A small laboratory centrifuge has a hinged plastic dome, and this part joins it to the base.

- The base has three lugs along the hinge line, at -30.5 to -23.1, -8.7 to 8.7 and 23.1 to 30.5 mm from the middle. The dome's two knuckles fill the gaps with 0.3 mm to spare at each end.
- Knuckles have an outer radius of 3 mm; all bores will be made to suit this part.
- The dome turns by 100 degrees, many times a day; the part must not creep out or show beyond the lugs.
- Worst load: someone pushes the open dome against its stop, which puts 150 N across the hinge, shared by both knuckles.
- Ethanol and water get on it.
- 20,000 a year.

The stop's load decides this part. Each knuckle passes on 75 N between lugs 14.4 mm apart. If it bore only at mid-span, the bending moment would be 75 × 14.4 / 4 = 270 N mm. On a 2 mm round (0.785 mm³) that is 344 MPa: soft stainless wire would bend, hardened 420 does not. It also resists ethanol and water.

At 2 mm, about 2 mm of plastic is left round the bore of a knuckle of 3 mm radius. The pin is 60 mm long, so each end lies 0.5 mm inside the outer lugs. It is cut from wire and chamfered by 0.3 mm in a header, then hardened. The chamfers lead it through five bores in a row. The lugs are bored 0.06 mm smaller and grip it, while the knuckles are 0.25 mm larger and turn. But the lugs are ABS, which relaxes under lasting strain, so their grip on a smooth pin fades, and it could then turn with the dome and creep out. One end therefore has a straight knurl 6 mm long, rolled up to 2.1 mm across before hardening. That end goes in last, and its teeth bite 0.08 mm deep into the outer lug, where a smooth pin presses by only 0.03 mm a side. Plastic between the teeth keeps the pin from turning even when the lugs have relaxed.

CAD program (build123d, mm):

```python
"""Hinge pin."""

from build123d import *

PIN_D, PIN_L, PIN_CHAMFER = 2, 60, 0.3
KNURL_D, KNURL_L, KNURL_TEETH, KNURL_GROOVE = 2.1, 6, 16, 0.2  # on the right end, which goes in last; groove: the width of its flanks

with BuildPart() as pin:
    Cylinder(PIN_D / 2, PIN_L, rotation=(0, 90, 0))
    chamfer(pin.edges().filter_by(GeomType.CIRCLE), PIN_CHAMFER)
    # straight knurl: rolling raises its teeth out of the grooves between them
    knurl = Plane.YZ.offset(PIN_L / 2 - PIN_CHAMFER - KNURL_L)
    with BuildSketch(knurl):
        Circle(KNURL_D / 2)
    extrude(amount=KNURL_L)
    with BuildSketch(knurl):
        with PolarLocations(KNURL_D / 2, KNURL_TEETH):
            Rectangle(KNURL_GROOVE, KNURL_GROOVE, rotation=45)
    extrude(amount=KNURL_L + PIN_CHAMFER, mode=Mode.SUBTRACT)

result = pin.part
```
